- Holds two ball bearings in line for the 1 mm shaft of a scanning mirror.
- Datum: lower face of the lower bearing, z up the axis.
- Bearings: 3 mm outside (0 to 5 µm under), 1 mm wide, corner radius 0.05 mm, outer ring bore 2.3 mm. They sit at z 0 to 1 and z 5.95 to 6.95. The inner rings are pressed toward each other with 1 N.
- Chassis: a 4.0 mm bore from z 0.3 to 1.8. Below it is a room 5.4 mm across. The tube enters from this room and is fixed there.
- A turning ring below tops at z −0.2.
- A turning collar above the upper bearing has a flange 2.8 mm across, up to z 7.6. The mirror's clamp starts at z 7.8.
- Shock: 1.5 N sideways at z 12.6.
- Indoors, dry. 2,000 a year.

The two seats must share one axis. Outside, flange and upper seat are turned in one chucking; the lower seat is then bored with the finished outside in a collet. Stainless 303 cuts cleanly and needs no coating on the seats.

- The seats are 3 mm H6, so the rings slide in with 0 to 11 µm of play.
- Between them the bore is 2.3 mm. Its shoulders take the preload on the outer rings only.
- Each shoulder has an undercut 0.1 mm deep and 0.25 mm long, so the ring's rounded corner stands clear. The wall there is still 0.38 mm.
- The outside is 3.97 mm, leaving 0.03 mm for retaining compound. A flange of 4.9 × 0.3 mm stops against the chassis and sets the height.
- The tube ends at z 7.6, level with the collar's flange, which then closes its mouth.

Bending at the chassis is 1.5 × 10.8 / 5.4 = 3 MPa, so strength does not size the wall.

The part in CadQuery (millimetres):

```python
"""Bearing tube. A short seat at each end; the shoulders between them take the bearings' preload."""

import cadquery as cq

EDGE_BREAK = 0.1
TUBE_SEAT_D = 4.0
BEARING_D = 3.0
BEARING_W = 1.0
OUTER_RING_BORE = 2.3
BOND_PLAY = 0.03
TUBE_D, TUBE_L = TUBE_SEAT_D - BOND_PLAY, 7.6
TUBE_FLANGE_D, TUBE_FLANGE_H = 4.9, 0.3
COLLAR_H = 1.0
SHIELD_T = 0.3
TOP_SEAT_DEPTH = BEARING_W + (COLLAR_H + SHIELD_T) / 2
UNDERCUT_DEPTH, UNDERCUT_L = 0.1, 0.25  # at each shoulder, so that the ring's corner of R0.05 stands clear
UNDERCUT_D = BEARING_D + 2 * UNDERCUT_DEPTH

UNDERCUT = [(BEARING_D, UNDERCUT_L), (UNDERCUT_D, UNDERCUT_L - UNDERCUT_DEPTH), (UNDERCUT_D, 0)]  # diameter, height over the shoulder

tube = (
    cq.Workplane("XY")
    .circle(TUBE_D / 2).extrude(TUBE_L)
    .union(cq.Workplane("XY").circle(TUBE_FLANGE_D / 2).extrude(TUBE_FLANGE_H))
    .faces(">Z").workplane(origin=(0, 0, TUBE_L))
    .cboreHole(OUTER_RING_BORE, BEARING_D, TOP_SEAT_DEPTH)
    .faces("<Z").workplane(origin=(0, 0, 0))
    .hole(BEARING_D, BEARING_W)
    .faces(">Z").edges().chamfer(EDGE_BREAK)
    .faces("<Z").edges(cq.selectors.RadiusNthSelector(0)).chamfer(EDGE_BREAK)
)

for shoulder, outward in ((BEARING_W, -1), (TUBE_L - TOP_SEAT_DEPTH, 1)):
    tube = tube.cut(
        cq.Workplane("XZ")
        .polyline([(d / 2, shoulder + outward * h) for d, h in UNDERCUT] + [(BEARING_D / 2, shoulder)])
        .close()
        .revolve(360, (0, 0, 0), (0, 1, 0))
    )

result = tube
```
